Six range sensors look out through a robot's plastic covers. Each needs a holder that also finishes the opening neatly.

- Opening: an oval of 50.4 × 22.4 mm with round ends. Datum: the cover's inner face. The holder's visible face lies 3 mm in front of it.
- Sensor: a flat board of 54 × 24 mm carrying two round bodies, 18 mm in diameter, 28 mm apart and 4.3 mm tall. They must look out freely and end just behind the visible face.
- Four openings stand side by side, 65 mm apart.
- The holder goes in from behind, and no fastener may show.
- A finger may press on it with 50 N.
- Dry indoor use, wiped with disinfectant.
- 2,400 a year.

At 2,400 a year a small two-plate mould pays. I choose polycarbonate, which is tough enough for a pressing finger at thin walls. Some disinfectants, above all those with amines or alkalis, crack it where it stays under stress. The holder bears no lasting load, but stress can remain from moulding, so the first mouldings must be tried with the disinfectant in use.

The front is an oval plug of 50 × 22 mm, 3 mm deep, with 0.2 mm of play all round and 1 degree of draft. Behind the cover it widens into two ears, 58 mm over both, which stop it at the right depth and are bonded to the inner face. At a pitch of 65 mm, neighbours stay 7 mm apart. The ears offer about 100 mm² of bond, so 50 N in the middle load it with 0.5 N/mm². On the oval's long edge, 10 mm off the middle, they also tilt the holder: 500 N mm on a bond only 12 mm high, with a section modulus of about 214 mm³, add 2.3 N/mm², which makes 2.8 N/mm² at the ears' edges. That takes a structural adhesive, such as a two-part acrylic, and rules out tape and silicone.

The inside is hollow, leaving walls of 1.6 mm that cool evenly. Two holes of 18.2 mm, 28 mm apart, centre the sensor's round bodies. The total depth of 4.6 mm sets the board against the back, with the bodies 0.3 mm behind the face. The board is bonded there, on about 240 mm², since a finger can reach the bodies and push it off.

The model, in build123d:

```python
"""Oval insert. Carries one range sensor; its ears are bonded behind the cover.

The visible face is z = 0 and looks toward +z; the cover's inner face, the datum, is z = -3.
"""

from build123d import *

WALL = 3  # from the cover's inner face to the visible face
OVAL = (50, 22)
EYE_D = 18


def obround(length, width):
    return Face(Wire([Edge.make_line((width / 2 - length / 2, -width / 2), (length / 2 - width / 2, -width / 2)),
                      Edge.make_three_point_arc((length / 2 - width / 2, -width / 2), (length / 2, 0), (length / 2 - width / 2, width / 2)),
                      Edge.make_line((length / 2 - width / 2, width / 2), (width / 2 - length / 2, width / 2)),
                      Edge.make_three_point_arc((width / 2 - length / 2, width / 2), (-length / 2, 0), (width / 2 - length / 2, -width / 2))]))


INSERT_WALL, INSERT_EARS = 1.6, (58, 12)
EYES = [(s * (OVAL[0] - OVAL[1]) / 2, 0) for s in (-1, 1)]


def oval_insert_room():
    """Hollow behind the oval's face."""
    size = [v - 2 * INSERT_WALL for v in OVAL]
    return Solid.make_loft([Pos(0, 0, z) * obround(size[0] + k, size[1] + k).outer_wire() for z, k in ((-WALL - INSERT_WALL, 0.16), (-INSERT_WALL, 0))], ruled=True)


with BuildPart() as insert:
    with BuildSketch(Plane.XY.offset(-WALL)):
        SlotOverall(*OVAL)
    extrude(amount=WALL, taper=1)
    with BuildSketch(Plane.XY.offset(-WALL)):
        SlotOverall(*OVAL)
        RectangleRounded(*INSERT_EARS, 2)
    extrude(amount=-INSERT_WALL)
    add(oval_insert_room(), mode=Mode.SUBTRACT)
    with Locations(*EYES):
        Hole(EYE_D / 2 + 0.1)

result = insert.part
```
